Design the housing of a two-finger air gripper. Datum: the finger pivots' line and the mid-plane, with "ahead" toward the jaws.

- Fingers: two, 6 mm thick, on hardened 3 mm x 12 pins 20 mm apart. They swing 15 degrees, from 6.5 out to 8.5 in, and this part must stop them both ways. Ahead of the pin, a finger's inner edge runs 5.9 mm inside the pin's axis; behind it, the tail's inner face lies 0.5 mm inside that axis when open, square to the pistons' axis.
- Pistons: two, opposed, on one axis 14 mm behind the pivots, with 12 mm lip seals. They push the finger tails outward by 3.9 mm. Air enters between them at up to 8 bar.
- Spring: 4 mm in diameter, from finger to finger, 7.4 mm ahead of the pivots. It must not buckle.
- Holders: a 10 mm round shank at the rear, carrying an M5 air port; and a dovetail 13 mm wide, 2.5 mm high, 45 degrees, its face 10 mm above the mid-plane. Three M3 screws through the body can hold it instead: one in the middle, 4 mm behind the pivots, and two 19 mm apart, 23.3 mm behind them.

Each pin sees about 150 N when the jaws grip at 8 bar, and about 210 N when they shut on nothing and the fingers land on their stops. Seals are changed at the bench, so pins must come out. 1,500 a year.

Bore, slots, shank and dovetail all need machined accuracy, so the body is cut from 6061 bar: the shank turned, the rest milled, then anodised with the pin seats plugged.

One 12 mm bore runs from side to side through a 15 mm thick body. Its 1.5 mm wall sees 0.8 × 6 / 1.5 = 3.2 MPa. A narrow ring in the middle keeps the pistons from shutting off the air. The finger slots break into the ends of the bore. There it widens to 12.8 mm, so the seals slide past untouched, and a cone closes their lips.

The slots are 6.1 mm wide, and thin lips carry them forward to guide the fingers. The web between them stops each finger: its shoulder when open, its nose when shut. A 4.6 mm hole through the web keeps the spring straight.

The pin seats are reamed to 2.99 mm and end on a shoulder. A 2.5 mm hole goes on through, for a punch. There are also three M3 clearance holes.

CAD program (FreeCAD, mm):

```python
"""Gripper body. The pivots' line lies at y = -16 and the mid-plane at z = 0; the jaws point to -y, and the dovetail is on the +z side."""

import FreeCAD as App
import Part
from FreeCAD import Vector
from math import cos, radians, tan

PRESS = 0.01
EDGE = 0.3  # broken edges and lead-ins
PITCH = {3: 0.5, 4: 0.7, 5: 0.8}
CLEAR = {3: 3.4, 4: 4.5, 5: 5.5}
BODY_W, BODY_T = 26, 15
BODY_REAR, BODY_TAPER, BODY_FRONT, BODY_NOSE = 10.5, -16, -18.7, -29
NOSE_W, LIP_TOP, COVE_R = 17, 4.3, 3
BODY_BEVEL, REAR_D = 0.5, 26.5  # the rear corners are turned off at 45 degrees from here
DOVE_W, DOVE_H, DOVE_CUT = 13, 2.5, 0.7  # its edges are cut back and bevelled to clear the round roots of the holder's grooves
SHANK_D, SHANK_L, SHANK_BEVEL = 10, 13, 0.7  # the round shank; the air fitting seals on its end face, round an M5 air port
AIR_THREAD, AIR_D = 6, 2.5
BORE_D, BORE_Y = 12, -2
MOUTH_D, MOUTH_X, MOUTH_SLOPE = 12.8, 9.4, 30  # the seals pass the finger slots untouched, and a cone beyond them closes their lips
RING_BORE, RING_W = 10, 1  # a ring in the middle of the cylinder stops each piston short of closing the air port
PIVOT_X, PIVOT_Y, PIVOT_D, PIVOT_L = 10, -16, 3, 12
PILOT_D = 2.5  # each pin stops on a shoulder; this hole below it takes a pilot that lines up the finger for its pin, or a punch
SLOT_W = 6.1
WEB_X, WEB_Y, WEB_BEND = 9.5, -10, -17  # the web between the slots: the tails rest on its shoulders when open
WEB_NOSE, NOSE_LAND = -27.5, 1.5  # a finger that closes fully lands on its nose, 10 to 11.5 ahead of the pivots
RUN_OUT_R, RUN_OUT_Y = 16, -8.5  # the slot's floor runs out into the bore
MOUNT_Y, MOUNT_SINK_D, MOUNT_SINK_DEPTH = -12, 6.5, 4.5  # M3 mounting holes
REAR_HOLE_X, REAR_HOLE_Y = 9.5, 7.3
OPEN, SWING = 6.5, 15  # each finger stands out by OPEN and closes by SWING
FINGER_IN = 5.9
GUIDE_D, GUIDE_Y = 4.6, -23.4
DOVE_TOP = BODY_T / 2 + DOVE_H
SHANK_END = BODY_REAR + SHANK_L
CONE_L = (MOUTH_D - BORE_D) / 2 / tan(radians(MOUTH_SLOPE))
MOUNT_HOLES = [(0, MOUNT_Y), (-REAR_HOLE_X, REAR_HOLE_Y), (REAR_HOLE_X, REAR_HOLE_Y)]
ORIGIN, X, Y, DOWN = Vector(0, 0, 0), Vector(1, 0, 0), Vector(0, 1, 0), Vector(0, 0, -1)


def web_outline():
    """One side of the web, from the cylinder to the nose: x, y, and a radius where a corner is rounded. The nose lies along the shut finger's inner edge."""
    a = radians(SWING - OPEN)
    land = [(PIVOT_X - FINGER_IN / cos(a) - (PIVOT_Y - y) * tan(a), y) for y in (WEB_NOSE + NOSE_LAND, WEB_NOSE)]
    return [(WEB_X, RUN_OUT_Y), (WEB_X, WEB_Y), (land[0][0], WEB_BEND, RUN_OUT_R), *land]


def polygon(points):
    """A face from its corner points."""
    return Part.Face(Part.makePolygon(points + points[:1]))


def rounded_prism(corners, height):
    """A prism about the mid-plane from corners x, y, some with a radius."""
    points = [Vector(corner[0], corner[1], -height / 2) for corner in corners]
    prism = polygon(points).extrude(Vector(0, 0, height))
    for x, y, radius in [corner for corner in corners if len(corner) > 2]:
        prism = prism.makeFillet(radius, [e for e in prism.Edges if e.CenterOfMass.distanceToPoint(Vector(x, y, 0)) < 0.001])
    return prism


def counter_sink(x, y, z, radius, sink_radius, depth):
    """A hole down from x, y, z with a 90 degree countersink, as a list of solids to cut."""
    return [
        Part.makeCylinder(radius, depth, Vector(x, y, z), DOWN),
        Part.makeCone(sink_radius, radius, sink_radius - radius, Vector(x, y, z), DOWN),
    ]


half, top = BODY_W / 2, BODY_T / 2
side = [(NOSE_W / 2, BODY_NOSE), (half, BODY_TAPER), (half, BODY_REAR)]
body = rounded_prism(side + [(-x, y) for x, y in reversed(side)], BODY_T)
body = body.makeChamfer(BODY_BEVEL, [e for e in body.Edges if e.BoundBox.ZLength < 0.01 and abs(e.CenterOfMass.x) > 1])

land = DOVE_W / 2 - DOVE_CUT
edge = [(DOVE_W / 2 - DOVE_H, top), (land, DOVE_TOP - DOVE_CUT), (land, DOVE_TOP - EDGE), (land - EDGE, DOVE_TOP)]
dovetail = polygon([Vector(x, BODY_REAR, z) for x, z in edge + [(-x, z) for x, z in reversed(edge)]])
body = body.fuse(dovetail.extrude(Vector(0, BODY_FRONT - BODY_REAR, 0))).removeSplitter()

# two thin lips guide the fingers
coves = []
for z in (LIP_TOP, -LIP_TOP - 20):
    cove = Part.makeBox(BODY_W, 20, 20, Vector(-half, BODY_FRONT - 20, z))
    coves.append(cove.makeFillet(COVE_R, [e for e in cove.Edges if e.BoundBox.XLength > 1]))
body = body.cut(coves).removeSplitter()

rear = Part.makeCylinder(BODY_W, 4, Vector(0, BODY_REAR - 4, 0), Y)
rear = rear.cut(Part.makeCone(REAR_D / 2 + 4, REAR_D / 2, 4, Vector(0, BODY_REAR - 4, 0), Y))
body = body.cut(rear).removeSplitter()

shank = Part.makeCylinder(SHANK_D / 2, SHANK_L - SHANK_BEVEL, Vector(0, BODY_REAR, 0), Y)
shank = shank.fuse(Part.makeCone(SHANK_D / 2, SHANK_D / 2 - SHANK_BEVEL, SHANK_BEVEL, Vector(0, SHANK_END - SHANK_BEVEL, 0), Y))
body = body.fuse(shank).removeSplitter()

# air port and passage
for radius, depth in [
    (2.5, AIR_THREAD),
    ((5 - PITCH[5]) / 2, AIR_THREAD + 3 * PITCH[5]),
    (AIR_D / 2, SHANK_END - BORE_Y),
]:
    body = body.cut(Part.makeCylinder(radius, depth, Vector(0, SHANK_END, 0), Vector(0, -1, 0)))

# finger slots, with a lead-in along both sides
web = web_outline() + [(0, WEB_NOSE), (0, BODY_NOSE), (BODY_W, BODY_NOSE), (BODY_W, RUN_OUT_Y)]
slot = rounded_prism(web, SLOT_W)
slot = slot.fuse(Part.makeCylinder(RUN_OUT_R, SLOT_W, Vector(WEB_X + RUN_OUT_R, RUN_OUT_Y, -SLOT_W / 2), Vector(0, 0, 1), 180))
slots = slot.fuse(slot.mirror(ORIGIN, X)).removeSplitter()
body = body.cut(slots).removeSplitter()
sides = [
    e for e in body.Edges
    if isinstance(e.Curve, Part.Line)
    and e.BoundBox.ZLength < 0.01
    and abs(abs(e.CenterOfMass.z) - SLOT_W / 2) < 0.01
    and abs(e.CenterOfMass.x) > (NOSE_W + BODY_W) / 4 - EDGE
]
body = body.makeChamfer(EDGE, sides)

# the two cylinders
wall = [(RING_W / 2, BORE_D / 2), (MOUTH_X - CONE_L, BORE_D / 2), (MOUTH_X, MOUTH_D / 2), (half - EDGE, MOUTH_D / 2), (half, MOUTH_D / 2 + EDGE)]
parts = []
for (x1, r1), (x2, r2) in zip(wall, wall[1:]):
    start = Vector(x1, BORE_Y, 0)
    if r1 == r2:
        parts.append(Part.makeCylinder(r1, x2 - x1, start, X))
    else:
        parts.append(Part.makeCone(r1, r2, x2 - x1, start, X))
cylinder = parts[0].multiFuse(parts[1:])
ring_bore = Part.makeCylinder(RING_BORE / 2, BODY_W, Vector(-half, BORE_Y, 0), X)
for tool in (ring_bore, cylinder, cylinder.mirror(ORIGIN, X)):
    body = body.cut(tool)
body = body.removeSplitter()

body = body.cut(Part.makeCylinder(GUIDE_D / 2, BODY_W, Vector(-half, GUIDE_Y, 0), X))

holes = []
for x in (-PIVOT_X, PIVOT_X):
    holes += counter_sink(x, PIVOT_Y, top, (PIVOT_D - PRESS) / 2, PIVOT_D / 2 + EDGE, top + PIVOT_L / 2)
    holes.append(Part.makeCylinder(PILOT_D / 2, BODY_T + 1, Vector(x, PIVOT_Y, top), DOWN))
mount = Vector(*MOUNT_HOLES[0], DOVE_TOP)
holes.append(Part.makeCylinder(CLEAR[3] / 2, BODY_T + DOVE_H + 1, mount, DOWN))
holes.append(Part.makeCylinder(MOUNT_SINK_D / 2, MOUNT_SINK_DEPTH, mount, DOWN))
for x, y in MOUNT_HOLES[1:]:
    holes += counter_sink(x, y, top, CLEAR[3] / 2, CLEAR[3] / 2 + EDGE, BODY_T + 1)
for hole in holes:
    body = body.cut(hole)

result = body.removeSplitter()
Part.show(result)
```
